A micro servo's output gear needs a projection that hits two fixed stops at the ends of its travel. Datum: the output axis, heights from the top face of the gear's toothed wheel.

The gear's hub is 7.6 mm across and rises 1.8 mm from the wheel. A radial hole of 1.2 mm, 0.875 mm up, runs through the hub and on through the wall of a hollow shaft inside it, which it must lock. That shaft is 3.6 mm outside and 2.05 mm inside.

The stops are flat nylon faces, 0.875 mm off the radius at 95° each way. They start 4.03 mm from the axis and 0.15 mm above the wheel. The room's wall is 5.1 mm from the axis, and a bearing lies 1.9 mm above the wheel.

At stall the pin takes 133 N at 4.44 mm from the axis. It mustn't turn in its hole. We fit 20,000 a year.

Heading gives a square head on a round shank without waste, which suits 20,000 a year.

The head is 1.75 mm square, so its flanks lie flat on the stops, and its lower flank lies on the wheel, which keeps it from turning. It reaches 4.94 mm from the axis. Its corners are then at 5.02 mm, 0.08 mm clear of the wall, and each flank covers about 1.0 × 1.6 mm of nylon.

The shank is 1.23 mm, a press in the 1.2 mm hole, and 3 mm long. It passes through the hub and the hollow shaft's wall and ends 0.8 mm from the axis.

At stall, 133 N acts 0.64 mm outside the hub: 133 × 0.64 / 0.17 = 500 MPa in the shank. 23MnB4 hardened to 36 HRC yields at about twice that.

The model, in CadQuery:

```python
"""Stop pin, drawn upright: Z runs along the pin, outward from the output axis. The underside of its head, against the hub, lies at 0, 3.8 mm from that axis."""

import cadquery as cq

press = 0.03
hub_d = 7.6
lead_in = 0.15
stop_w, stop_reach, stop_d, stop_shank_l = 1.75, 4.94, 1.2, 3.0
stop_head_l = stop_reach - hub_d / 2


def turned(profile):
    """A round piece from the (diameter, height) corners of its half section."""
    return (
        cq.Workplane("XZ")
        .polyline([(d / 2, z) for d, z in profile])
        .close()
        .revolve(360, (0, 0), (0, 1))
    )


stop_shank_profile = [(stop_d + press - 2 * lead_in, -stop_shank_l), (stop_d + press, 2 * lead_in - stop_shank_l), (stop_d + press, 0)]

head = cq.Workplane("XY").box(stop_w, stop_w, stop_head_l, centered=(True, True, False))
# The shank's knurl is drawn smooth
shank = turned([(0, -stop_shank_l), *stop_shank_profile, (0, 0)])

result = head.union(shank)
```
